- One sheet of a servo motor's rotor core. The core is 110 mm long, in two halves that lie back to back, turned 3° apart, and carries the flux between surface magnets.
- Shaft: seat of 34.06 mm; the core passes 38 N m to it at the peak.
- Magnets: ten round the core, 36° apart, inner radius 35.5 mm, each spanning 33.4°. They are glued on and must be spaced evenly by the core itself.
- The sheets of a half must hold together before they reach the shaft.
- Rings at the core's ends leave 0.4 mm of depth free inside a radius of 32 mm.
- 1,500 rpm, ten poles.
- With sheets of 0.5 mm, 1.32 million a year.

More than a million flat sheets a year call for a progressive die. It punches 0.5 mm M400-50A and stacks the sheets as it blanks them.

Five half-sheared pegs, 2 mm wide and 0.25 mm high on a radius of 29 mm, press each sheet into the one before. Both halves lie with their pegs outward, for at the middle the 3° turn would set pegs 1.5 mm off their pits. The last pegs fit into the end rings' free depth.

The rim is 71 mm across, to suit the magnets. Neighbouring magnets leave 2.6°, or 1.6 mm, between them. A rib 1.4 mm wide and 0.7 mm high fills that gap with about 0.1 mm of play a side, so no gluing jig has to space them.

The 34 mm bore presses on the shaft by 0.06 mm. A sheet needs only 38 / 220 = 0.17 N m and grips with about 15 N m. The price is a stress near the sheet's yield at the bore, so it may give slightly there. Five 5 mm holes lie between bore and pegs.

The model, in CadQuery:

```python
"""Rotor lamination."""

import math
import cadquery as cq

POLES = 10
SHEET = 0.5
LOCK_D = 2
LOCK_H = 0.25
ROTOR_LOCK_AT = 29
CORE_D = 71
CORE_SEAT = 34
CORE_RIB, CORE_HOLE, CORE_HOLE_AT = (1.4, 0.7), 5, 23


def polar(r, degrees):
    return r * math.cos(math.radians(degrees)), r * math.sin(math.radians(degrees))


ROTOR_LOCKS = [polar(ROTOR_LOCK_AT, k * 360 / POLES) for k in range(1, POLES, 2)]


def interlocks(sheet, places):
    """A pit below and a peg above at each place, in the open sheet: each sheet is pressed into the one before it in the die."""
    pits = cq.Workplane("XY").pushPoints(places).circle(LOCK_D / 2).extrude(LOCK_H)
    return sheet.cut(pits).union(pits.translate((0, 0, SHEET)))


# ribs that space the magnets
rib = cq.Workplane("XY").rect(2 * CORE_RIB[1], CORE_RIB[0]).extrude(SHEET).edges("|Z").fillet(0.3)
ribs = (
    cq.Workplane("XY")
    .polarArray(CORE_D / 2, 180 / POLES, 360, POLES)
    .eachpoint(lambda loc: rib.val().moved(loc))
)

sheet = (
    cq.Workplane("XY")
    .circle(CORE_D / 2)
    .circle(CORE_SEAT / 2)
    .polarArray(CORE_HOLE_AT, 0, 360, POLES // 2)
    .circle(CORE_HOLE / 2)
    .extrude(SHEET)
    .union(ribs)
)

result = interlocks(sheet, ROTOR_LOCKS)
```
